A soccer robot holds a 74 mm ball under a roller, and a guide on the left keeps the ball from wandering off that way. The guide sits on a round post 13 mm across, bare from 45 to 67 mm above the floor, with a cap 21 mm across above that. From the post's axis, the ball's centre is 32.5 mm forward, 39 mm to the right and 37 mm above the floor; a 4 mm shaft runs to the right from the post at 74 mm height, and the parts on it are wider from 22 mm out. The ball brushes the guide with a few newtons, and the user must be able to set the guide close to the ball and lock it there. Ten are needed a year.

Because the user sets it, the guide is a collar that swings round the post and clamps. It is an octagon 18 mm across flats and 9 mm high, with a 13 mm bore, a 1.2 mm slit and a lug for one M2.5 screw. 

The ball should meet something round, whichever way the guide is swung. The nose is a sphere of 7 mm radius, centred 7 mm forward, 15 mm to the right and 64 mm above the floor. Its centre is 44.2 mm from the ball's. The two radii add up to 44, which leaves 0.2 mm.

A web 7 mm high ties nose to collar. On the nose stands a 7 mm ear, which passes 1.5 mm ahead of the shaft and 2.5 mm clear of the post's cap. The sphere itself meets the cap's lower edge by 0.3 mm, so it is eased with a file there.

Sphere, web and slit collar in one piece would take several set-ups on a mill; nylon powder prints them without supports.

The part in OpenSCAD (millimetres):

```openscad
// Left ball guide. x points forward, y to the left; the origin is on the post's axis in the middle of the collar, 58 mm above the floor.

$fn = 96;

CLEAR = 2.9;  // for an M2.5 screw
POST_D = 13;
GUIDE_H = 9;
GUIDE_AF = 18;
GUIDE_SLIT = 1.2;
// the nose from the collar's middle; the ear's diameter and height
GUIDE_NOSE = [7, -15, 6];
GUIDE_NOSE_R = 7;
GUIDE_EAR = [7, 13];
GUIDE_EAR_FILLET = 1.5;
GUIDE_LUG_X = 11;
GUIDE_LUG_D = 8;
GUIDE_LUG_W = 9;
eps = 0.01;

module ear() {
    r = GUIDE_EAR[0] / 2;
    h = GUIDE_EAR[1];
    f = GUIDE_EAR_FILLET;
    rotate_extrude()
        hull() {
            square([r, h - f]);
            square([r - f, h]);
            translate([r - f, h - f]) circle(f);
        }
}

// A slit collar about Z, whose nose points to the middle of the robot.
module ball_guide() {
    x = GUIDE_NOSE[0];
    y = GUIDE_NOSE[1];
    difference() {
        union() {
            linear_extrude(GUIDE_H, center = true) {
                rotate(22.5) circle(GUIDE_AF / 2 / cos(22.5), $fn = 8);
                translate([0, -GUIDE_LUG_W / 2]) square([GUIDE_LUG_X, GUIDE_LUG_W]);
            }
            translate([GUIDE_LUG_X, 0, 0])
                rotate([90, 0, 0])
                    cylinder(d = GUIDE_LUG_D, h = GUIDE_LUG_W, center = true);
            linear_extrude(GUIDE_H - 2, center = true)
                polygon([[-3, 0], [3, 0], [x + 2, y], [x - 5, y]]);
            translate(GUIDE_NOSE) {
                sphere(GUIDE_NOSE_R);
                ear();
            }
        }
        cylinder(d = POST_D, h = GUIDE_H + 2 * eps, center = true);
        translate([0, -GUIDE_SLIT / 2, -GUIDE_H / 2 - eps])
            cube([2 * GUIDE_LUG_X, GUIDE_SLIT, GUIDE_H + 2 * eps]);
        translate([GUIDE_LUG_X, 0, 0])
            rotate([90, 0, 0])
                cylinder(d = CLEAR, h = GUIDE_LUG_W + 2 * eps, center = true);
    }
}

ball_guide();
```
